Left wall of a tracked robot's welded hull; it carries that side's running gear. Positions are (y rearward, z above ground) in mm.

- Hull section: (-520, 352), (-520, 235), (-460, 100), (515, 100), (560, 145), (560, 352). A folded 5 mm tub, 13 mm outside bend radius, butts on the inner face; a rim lies on the top edge.
- Drive axle housing: 62 mm spigot at (470, 270), four M8 screws on an 80 mm circle.
- Wheel rail: M10 at y = -347, -141, 65, 271, 477, z = 124.
- Idler: M10 at (-430, 320), (-384, 320); M6 at (-336, 304), (-336, 336).
- Hub at (-30, 220): four M8 screws from inside, 112 mm circle.
- Motor mount, inside: M8 at (382, 139), (367, 128), (301, 222), (285, 210).
- Seven M4 cable mounts inside, at (160, 145), (-90, 150), (-200, 170), (-310, 170), (-80, 310), (130, 310), (340, 310).
- Load: 1.1 kN of weight, 1.2 kN of belt pull.
- Outdoors; 60 a year.

Everything on this wall is a hole pattern in one plane, so it is a flat plate: laser-cut, drilled and tapped. It is welded to tub and rim, so I take aluminium 5052-H32, which doesn't depend on heat treatment for its strength. It is painted with the finished hull, threads masked.

The plate is 10 mm thick. That gives the M10 screws of rail and idler one diameter of thread and the M8 screws about 1.2, so no nuts are needed inside a hull that will be full of batteries and boards. The hub's screws come from inside, so their holes are 9 mm clearance holes.

The outline follows the tub, with 13 mm corner radii to match its bends, so the edges lie flush. The axle hole is 62.3 mm, 0.3 over the spigot. The M4 threads for cable mounts are blind, 5 mm deep and drilled to about 7, so they don't let water in.

The part in OpenSCAD (millimetres):

```openscad
// Left hull side. Drawn in the robot's Y and Z, through its thickness along X.

$fn = 96;
eps = 0.01;

PITCH = 0.7;  // M4, ISO 261
CLEAR = 9;    // M8, ISO 273, medium

SIDE_T = 10;
TUB_T = 5;
TUB_BEND = 8;
NOSE_Y = -520;
CHIN_Y = -460;
TAIL_Y = 560;
BELLY_Z = 100;
KNEE_Z = 235;
WALL_TOP = 352;
TAIL_BEVEL = 45;
HULL_LINE = [
    [NOSE_Y, WALL_TOP],
    [NOSE_Y, KNEE_Z],
    [CHIN_Y, BELLY_Z],
    [TAIL_Y - TAIL_BEVEL, BELLY_Z],
    [TAIL_Y, BELLY_Z + TAIL_BEVEL],
    [TAIL_Y, WALL_TOP]
];
WHEEL_STEP = 206;  // the last wheel stands behind the drive wheel, where stairs need it: the footprint is fixed at its longest
IDLER = [-510, 332];
DRIVE = [470, 270];
RAIL_SCREWS = [for (k = [0:4]) [-450 + WHEEL_STEP * (k + 1/2), 124]];
HUB = [-30, 220];
HUB_SCREWS = ring(112, 4, 45);
CARRIER_SCREWS = [80, 126];
JACK_Y = 174;
JACK_SCREWS = [-16, 16];
JACK_DROP = 12;
AXLE_SPIGOT = 62;
AXLE_SCREWS = ring(80, 4, 45);
CHAIN_CENTRES = 165.8;
MOTOR_ANGLE = 215;  // where the traction motor lies, seen from its axle
MOUNT_SCREWS = [[-18, 57], [0, 57], [0, -57], [20, -57]];
TIES = [[160, 145], [-90, 150], [-200, 170], [-310, 170], [-80, 310], [130, 310], [340, 310]];

function ring(diameter, count, start = 0) =
    [for (k = [0:count - 1])
        let (a = start + 360 * k / count)
        diameter / 2 * [cos(a), sin(a)]];

// The hull line with its lower corners rounded and its top corners sharp.
module outline(r) {
    rise = [0, 2 * r];
    difference() {
        offset(r = r) offset(delta = -r)
            polygon([
                HULL_LINE[0] + rise,
                for (k = [1:4]) HULL_LINE[k],
                HULL_LINE[5] + rise
            ]);
        translate([NOSE_Y - 1, WALL_TOP])
            square([TAIL_Y - NOSE_Y + 2, 2 * r + 1]);
    }
}

module holes(points, diameter) {
    for (p = points)
        translate(p) circle(d = diameter);
}

// Blind threads, drilled three pitches deeper.
module tapped(points, size, depth) {
    drilled = depth + 3 * PITCH;
    for (p = points) {
        translate([p[0], p[1], SIDE_T - depth])
            cylinder(d = size, h = depth + eps);
        translate([p[0], p[1], SIDE_T - drilled])
            cylinder(d = size - PITCH, h = drilled + eps);
    }
}

rotate([90, 0, 90])
difference() {
    linear_extrude(SIDE_T)
        difference() {
            outline(TUB_BEND + TUB_T);

            holes([DRIVE], AXLE_SPIGOT + 0.3);
            translate(DRIVE) {
                holes(AXLE_SCREWS, 8);
                rotate(MOTOR_ANGLE) translate([CHAIN_CENTRES, 0])
                    holes(MOUNT_SCREWS, 8);
            }
            holes(RAIL_SCREWS, 10);
            translate(IDLER - [0, JACK_DROP]) {
                holes([for (y = CARRIER_SCREWS) [y, 0]], 10);
                holes([for (z = JACK_SCREWS) [JACK_Y, z]], 6);
            }
            translate(HUB) holes(HUB_SCREWS, CLEAR);
        }
    tapped(TIES, 4, 5);
}
```
